- Fills the 3.2 mm gap between a toy robot's motor case and its face plate, and ties the two together.
- Datum: centre of the underside.
- Motor case below: four studs, 4.86 mm across and 1.7 mm high, at x = ±4, y = ±4 mm.
- Face plate above: sockets at 8 mm pitch, from x = -12 to 12 and at y = ±4 mm.
- At one of its two places, two snap pegs come down through the face plate at x = ±8, y = 0. Their shanks are 4.86 mm; their 5.5 mm lips must open within the lowest 1 mm of this piece.
- Side walls of the body stand at x = ±16.1 mm.
- Hand force up to 35 N on a peg. Indoors.
- 20,000 a year.

Two rows of four studs fill the width between the walls: 31.8 mm, which leaves 0.2 mm a side. All eight studs go into the face plate above, while four sockets below are enough to hold the motor case.

The pegs decide the underside. They fall midway between four studs, just where a brick plate has its tubes, so I bore the tubes through at 4.8 mm. The tubes start 0.8 mm above the underside, and a peg's lip opens in that space and holds both plates. There is a third hole in the middle, on the same grid.

The studs below are gripped between the rim and these same tubes, which are cut to a 4.8 mm seat against a 4.86 mm stud. It is moulded in ABS, with the studs in one half of the tool and sockets and tubes in the other. The rim is 1.5 mm thick and the roof 1.2 mm.

The part in build123d (millimetres):

```python
"""Plate S."""

from build123d import *

PITCH = 8
GAP = 0.2  # each piece is this much under the grid
BORE = 4.8  # pin hole and stud socket of the 8 mm brick system
GRIP = 0.06  # studs, pegs and shafts are this much over their seats, along lines where a wall can give
DRAFT = 1
STUD_D = BORE + GRIP
STUD_H = 1.7
PLATE_H = 3.2
WALL = 1.5
SOCKET_H = 2
TUBE_D, TUBE_BORE = 6.5, 4.6  # blind tubes, of which this plate has none; its bored tubes are 0.4 wider, with a bore of BORE
SEAT_H = 0.8
EDGE = 0.2
PLATE_S_STUDS = (4, 2)


def oblong(width, length, z, radius=0.3, at=(0, 0)):
    with BuildSketch(Plane.XY.offset(z)) as sketch:
        with Locations(at):
            RectangleRounded(width, length, radius)
    return sketch.sketch


def discs(d, places, z):
    with BuildSketch(Plane.XY.offset(z)) as sketch:
        with Locations(*places):
            Circle(d / 2)
    return sketch.sketch


def grid(across, along):
    """Places on the brick grid, about the origin."""
    return [((i - (across - 1) / 2) * PITCH, (j - (along - 1) / 2) * PITCH) for i in range(across) for j in range(along)]


def plate(across, along):
    """A studded plate with a pin hole through each tube of its end rows."""
    width, length = across * PITCH - GAP, along * PITCH - GAP
    tubes = grid(across - 1, along - 1)
    holes = [(x, y) for x, y in tubes if abs(y) == (along / 2 - 1) * PITCH]
    blind = [place for place in tubes if place not in holes]
    with BuildPart() as part:
        extrude(oblong(width, length, 0), PLATE_H, taper=DRAFT)
        extrude(oblong(width - 2 * WALL, length - 2 * WALL, 0), SOCKET_H, mode=Mode.SUBTRACT)
        extrude(discs(TUBE_D + 0.4, holes, SEAT_H), SOCKET_H - SEAT_H)
        extrude(discs(BORE, [(x, y) for x, y in grid(across, along) if abs(y) > (along / 2 - 2) * PITCH], 0), SOCKET_H, mode=Mode.SUBTRACT)
        extrude(discs(BORE, holes, 0), PLATE_H, mode=Mode.SUBTRACT)
        extrude(discs(BORE + 4 * EDGE, holes, PLATE_H), -2 * EDGE, taper=45, mode=Mode.SUBTRACT)
        extrude(discs(BORE + 2 * EDGE, holes, SEAT_H), EDGE, taper=45, mode=Mode.SUBTRACT)
        if blind:
            extrude(discs(TUBE_D, blind, 0), SOCKET_H)
            extrude(discs(TUBE_BORE, blind, 0), SOCKET_H, mode=Mode.SUBTRACT)
        extrude(discs(STUD_D, grid(across, along), PLATE_H), STUD_H)
        chamfer(part.edges().group_by(Axis.Z)[-1], EDGE)
    return part.part


result = plate(*PLATE_S_STUDS)
```
